Design the tooth that stirs dry sand under a hand-cranked toy drill. Three are used on each toy, 60,000 a year. It should look like a drill point, yet be safe for a child from eight under EN 71-1.

- It is fixed at the factory into a round socket, 5 mm in diameter and 7 mm deep, and must not come out in play.
- A ring stands 0.12 mm into that socket, 4.5 mm from its mouth.
- A slit 1.8 mm wide divides the socket and its ring, from 3 mm inside the mouth to the bottom, so that the ring gives as a peg passes.
- The holder round the socket is 7.6 mm in diameter.
- The tip should reach between 15 and 21 mm below the holder.
- At worst it takes 3.5 N sideways at the tip.

Safety decides the tip: it is rounded to a radius of 1.8 mm, and the taper above it gives the look of a point. The body is 8 mm thick, just covering the holder's end, and 18.5 mm long. Its lower 9 mm form the nose.

The peg is 5.06 mm thick, 0.06 mm over its socket, and 6.5 mm long, so the shoulder seats first. A groove takes the socket's ring and keeps the prong in if the press fit relaxes.

ABS is stiff enough and cheap. A solid 8 mm body would sink, so a 2.8 mm hollow runs in from the peg to 4.5 mm from the tip. The peg's root is then the weak spot: 3.5 × 18.5 = 65 N mm over 11.7 mm³ gives 5.5 MPa. The mould parts along the prong's length, which frees the groove, and a slide draws the hollow's core.

CAD program (FreeCAD, mm):

```python
"""Prong. The shoulder is the origin; the point looks down."""

from math import hypot, radians, sqrt, tan

import FreeCAD as App
import Part
from FreeCAD import Vector

DRAFT = 0.6
SLOPE = tan(radians(DRAFT))
LEAD = 0.5
CORE_D = 3.2
TIGHT = 0.06
PEG_CORE_D = 2.8
BEAD_H, BEAD_W, BEAD_BACK = 0.12, 1.4, 2  # a ring in each socket clicks into a groove this far from its peg's tip
PRONG_D, PRONG_L, PRONG_NOSE, PRONG_TIP_R = 8, 18.5, 9, 1.8
PRONG_PEG_D = 5
PRONG_PEG_L = 6.5


def turned(*outline):
    """A body of revolution about Z from (radius, z) corners."""
    points = [Vector(x, 0, z) for x, z in outline]
    face = Part.Face(Part.makePolygon(points + points[:1]))
    return face.revolve(Vector(0, 0, 0), Vector(0, 0, 1), 360)


def core_pin(mouth, end, diameter=CORE_D):
    """A drafted hollow from its mouth to its end, to be cut from the part."""
    return turned((0, mouth), (diameter / 2, mouth), (diameter / 2 - abs(end - mouth) * SLOPE, end), (0, end))


def bead(diameter, z):
    """A ring with ramps on both sides, standing in from a bore of this diameter; on a peg it cuts the groove."""
    r = diameter / 2
    return turned((r + BEAD_H, z - BEAD_W), (r - BEAD_H, z - LEAD / 2), (r - BEAD_H, z + LEAD / 2), (r + BEAD_H, z + BEAD_W))


def outward_arc(start, end, radius):
    """An arc down the profile from start to end, bulging away from the axis."""
    dx, dz = end[0] - start[0], end[1] - start[1]
    chord = hypot(dx, dz)
    sagitta = radius - sqrt(radius**2 - chord**2 / 4)
    middle = Vector((start[0] + end[0]) / 2 - dz / chord * sagitta, 0, (start[1] + end[1]) / 2 + dx / chord * sagitta)
    return Part.Arc(Vector(start[0], 0, start[1]), middle, Vector(end[0], 0, end[1])).toShape()


r, peg = PRONG_D / 2, (PRONG_PEG_D + TIGHT) / 2
nose, tip = (r - (PRONG_L - PRONG_NOSE) * SLOPE, PRONG_NOSE - PRONG_L), (PRONG_TIP_R * 0.9, 1 - PRONG_L)

# the nose arc runs on from the drafted side without a kink
dx, dz = tip[0] - nose[0], tip[1] - nose[1]
nose_r = (dx**2 + dz**2) * hypot(1, SLOPE) / (2 * (dz * SLOPE - dx))

outline = [(LEAD / 2, -PRONG_L), (0, -PRONG_L), (0, PRONG_PEG_L), (peg - LEAD / 2, PRONG_PEG_L), (peg, PRONG_PEG_L - LEAD), (peg, 0), (r, 0), nose]
edges = Part.makePolygon([Vector(x, 0, z) for x, z in outline]).Edges
edges.append(outward_arc(nose, tip, nose_r))
edges.append(outward_arc(tip, outline[0], PRONG_TIP_R))
part = Part.Face(Part.Wire(edges)).revolve(Vector(0, 0, 0), Vector(0, 0, 1), 360)

shoulder = [e for e in part.Edges if isinstance(e.Curve, Part.Circle) and abs(e.Curve.Radius - r) < 1e-4]
part = part.makeFillet(LEAD, shoulder)
part = part.cut(bead(PRONG_PEG_D, PRONG_PEG_L - BEAD_BACK))
part = part.cut(core_pin(PRONG_PEG_L, PRONG_NOSE / 2 - PRONG_L, PEG_CORE_D))

result = part
Part.show(result)
```
